- Keeps two lip seals apart on an underwater shaft and leaves room for grease between them.
- Sits in the seals' own bore, 20 across, anodised aluminium that must not be scratched.
- The seals leave a gap of 2 along the axis.
- One side rests on the open face of a seal: its firm rim lies outside 17.6, its flexible lip inside 14.6. The other side meets the flat back of the second seal.
- A sleeve of 12 turns inside at 3,000 rpm.
- Load: light axial pressure from a threaded retainer, and the outer seal pushed inward by 3 bar if it leaks no water past.
- Grease, perhaps sea water.
- 300 a year.

Only the bore is really open. It must support the rim at 17.6 but stay off the lip at 14.6, so I make it 16, which is 0.7 clear of the lip all round. Between that bore and the 12 sleeve lie π/4 × (16² − 12²) × 2 = 176 mm³ of grease.

Acetal suits it: it will not scratch the anodised bore, does not corrode and turns cleanly from rod in one chucking. The outside is 19.9, loose enough to drop in by hand. Both outer edges have 0.3 chamfers, so either side may go in first.

The model, in CadQuery:

```python
"""Seal spacer."""

import cadquery as cq

LEAD_IN = 0.3
SPACER_D = 19.9
SPACER_L = 2
SPACER_BORE = 16

result = (
    cq.Workplane("XY")
    .circle(SPACER_D / 2)
    .extrude(SPACER_L)
    .faces("<Z or >Z")
    .edges()
    .chamfer(LEAD_IN)
    .cut(cq.Workplane("XY").circle(SPACER_BORE / 2).extrude(SPACER_L))
)
```
